The right-hand guide rail of a laser cutter's gantry needs a true bed on top of a welded box girder, 100 mm wide and 614 mm long, whose surface is too rough and thin to take it. From the girder's front end and centreline, the 15 mm wide, 460 mm long rail starts at 114 mm and lies 37 mm toward the table, with M4 holes at 60 mm pitch; two limit sensors sit 15 mm toward the table, at 124 and 564 mm; bellows 112 mm wide cover everything and end in plates on both end faces. The left rail is the reference, and this one is set parallel to it for contours true within 0.1 mm; each of its two guide blocks pushes sideways with up to 260 N, and the 72 kg bed is lifted by the ends of its two rail beds. Yearly need: 300.

A flat, thick strip for threads and a machined rail bed is all the girder lacks. I cut it from 12 mm S235 plate, which leaves 2 mm to mill off, and weld it on. The bed is then stress-relieved, and only afterwards are rail bed and threads machined, so that welding can't pull them out of line.

Eight through-threads M4 hold the rail. A 16 mm screw passes 9.7 mm of rail and grips 6.3 mm of pad, more than its own diameter; the girder's wall needn't be tapped for it.

There is no shoulder beside the rail. The left rail sets the direction, and a second fixed edge could fight it.

The pad is 112 mm wide, like the bellows, and overhangs the girder by 6 mm a side. Two M3 threads take the limit sensors, and two M4 threads in each end face take the bellows' plates. An M8 thread near each end takes an eye bolt. The stiff bed can hang on two of the four, with about 350 N each (72 x 9.81 / 2), a quarter of the 1.4 kN that such a bolt may lift straight up. But a standard M8 eye bolt has 13 mm of thread: if these threads ended with the pad, 10 mm down, its collar would stand 3 mm off the pad, and the bolt could bend. I therefore ask the girder's designer to let them run on through its 4 mm top wall, 14 mm in all: two M8 holes in each of the two girders, drilled and tapped together with the pad's after welding.

The model, in build123d:

```python
"""Right rail pad.

x runs to the right from the table's middle, y rearward from the machine's front, z up from the floor.
The girder's centreline lies at x = 211, its front end at y = 76 and its top at z = 133; the table is toward -x.
"""

import math
from typing import NamedTuple
from build123d import *

RIGHT, LEFT, BACK, FRONT, UP, DOWN = (Vector(v) for v in ((1, 0, 0), (-1, 0, 0), (0, 1, 0), (0, -1, 0), (0, 0, 1), (0, 0, -1)))
CUT = Mode.SUBTRACT
THREAD_LOCK = ", thread lock"  # on the short screws that axes and doors shake


def both(half, mid=0):
    return (mid - half, mid + half)


def row(count, pitch, mid=0):
    return [mid + (k - (count - 1) / 2) * pitch for k in range(count)]


def grid(xs, ys, zs):
    """All points with these coordinates; each is one number or several."""
    xs, ys, zs = (v if isinstance(v, (list, tuple)) else [v] for v in (xs, ys, zs))
    return [Vector(x, y, z) for x in xs for y in ys for z in zs]


def seat(at, z_way, x_way=None):
    return Location(Plane(at, x_dir=x_way, z_dir=z_way))


def point_in(frame, at):
    return (frame * Pos(Vector(at))).position


def way_in(frame, way):
    return point_in(frame, way) - frame.position


class Screws(NamedTuple):
    """Like screws: where their heads bear, the way they are driven, and the thickness that they clamp."""

    head: str
    d: int
    length: int
    at: list
    way: Vector
    grip: float
    lock: str = ""

    def within(self, *frames):
        return self._replace(at=[point_in(f, p) for f in frames for p in self.at], way=way_in(frames[0], self.way))


PITCH = {3: 0.5, 4: 0.7, 5: 0.8, 6: 1, 8: 1.25, 10: 1.5}
PLATE = 3
PLINTH_Z = (17, 27)
BOTTOM = PLINTH_Z[1]
CAB_Z = (BOTTOM + 6, 776)
CROSS_TUBE = (60, 40, 3)
GIRDER, GIRDER_X, GIRDER_Y = (100, 60, 4), 211, (76, 690)
GIRDER_Z = CAB_Z[0] + CROSS_TUBE[1]
PAD_W, PAD_T = 112, 10
LIFT_THREAD, PAD_LIFT_Y = 8, (110, 672)  # for eye bolts; after welding, drilled and tapped on through the girder's wall
PAD_Z = GIRDER_Z + GIRDER[1] + PAD_T
TABLE_Y = 290
Y_TRAVEL = 300
RAIL_H = 15
RAIL_PITCH = 60
RAIL_SINK = 5.3
BLOCK_H = 28
BLOCK_AT = both(33)
BLOCK_STEEL = 39.4
Y_RAIL = 460
Y_RAIL_X = 174
BEAM_DEEP = 50
CARRIAGE_T = 15
SLIDE_T = 10
LIMIT_SIZE = 8
LIMIT_SPOT = 15
LIMIT_OVER = 2.3  # a limit trips this far past the travel, half way to the buffer
BLOCK_TRIP = BLOCK_AT[1] + BLOCK_STEEL / 2 + LIMIT_OVER  # Y and Z sense the steel body of a block
HEAD_HALF = 24
NOZZLE_AHEAD = 2 * BLOCK_H + CARRIAGE_T + SLIDE_T + HEAD_HALF  # of the beam's face
SADDLE_MID = TABLE_Y + NOZZLE_AHEAD + BEAM_DEEP / 2  # at mid travel
Y_RAILS = [seat(p, UP, BACK) for p in grid(both(Y_RAIL_X), SADDLE_MID, PAD_Z)]
Y_LIMITS = [seat((Y_RAIL_X + 22, SADDLE_MID - s * (Y_TRAVEL / 2 + BLOCK_TRIP + LIMIT_SPOT), PAD_Z), UP, BACK * s) for s in (1, -1)]
Y_ENDS = [seat((x, y, PAD_Z), UP, way) for y, way in zip(GIRDER_Y, (BACK, FRONT)) for x in both(GIRDER_X)]


def rail_screws(length):
    return Screws("Cap", 4, 16, grid(row(round(length / RAIL_PITCH), RAIL_PITCH), 0, RAIL_H - RAIL_SINK), DOWN, RAIL_H - RAIL_SINK)


LIMIT_SCREW = Screws("Cap", 3, 12, grid(0, 0, LIMIT_SIZE - 3), DOWN, LIMIT_SIZE - 3)
Y_END_SCREWS = Screws("Button", 4, 10, grid(-PLATE, both(30), -PAD_T / 2), RIGHT, PLATE, THREAD_LOCK)


def block(xs, ys, zs, mode=Mode.ADD, r=0, along=Axis.Z):
    """A box between these coordinates; r rounds its edges along one axis."""
    low = Vector(min(xs), min(ys), min(zs))
    box = Solid.make_box(*(Vector(max(xs), max(ys), max(zs)) - low), Plane(low))
    add(box.fillet(r, box.edges().filter_by(along)) if r else box, mode=mode)


def rods(points, way, d, span, mode=Mode.ADD):
    """A cylinder at each point, over span (a length, or from and to) along way."""
    start, end = span if isinstance(span, tuple) else (0, span)
    add([Solid.make_cylinder(d / 2, end - start, Plane(Vector(p) + way * start, z_dir=way)) for p in points], mode=mode)


def holes(points, way, d, span):
    rods(points, way, d, span, CUT)


def tap(screws, through=0):
    """Tapped holes: through a wall of that thickness, or blind, with run-out and the core hole beyond."""
    pitch = PITCH[screws.d]
    end = screws.grip + through if through else math.ceil(screws.length + 1.5 * pitch)
    holes(screws.at, screws.way, screws.d, (screws.grip, end))
    if not through:
        holes(screws.at, screws.way, screws.d - pitch, (end, end + 2 * pitch))


def rail_pad(side):
    """Rail bed 15."""
    block(both(PAD_W / 2, both(GIRDER_X)[side]), GIRDER_Y, (PAD_Z - PAD_T, PAD_Z))
    tap(rail_screws(Y_RAIL).within(Y_RAILS[side]), through=PAD_T)
    holes(grid(both(Y_RAIL_X)[side], PAD_LIFT_Y, PAD_Z), DOWN, LIFT_THREAD, PAD_T)
    for end in Y_ENDS[side::2]:
        tap(Y_END_SCREWS.within(end))


with BuildPart() as pad:
    rail_pad(1)
    tap(LIMIT_SCREW.within(*Y_LIMITS), through=PAD_T)

result = pad.part
```
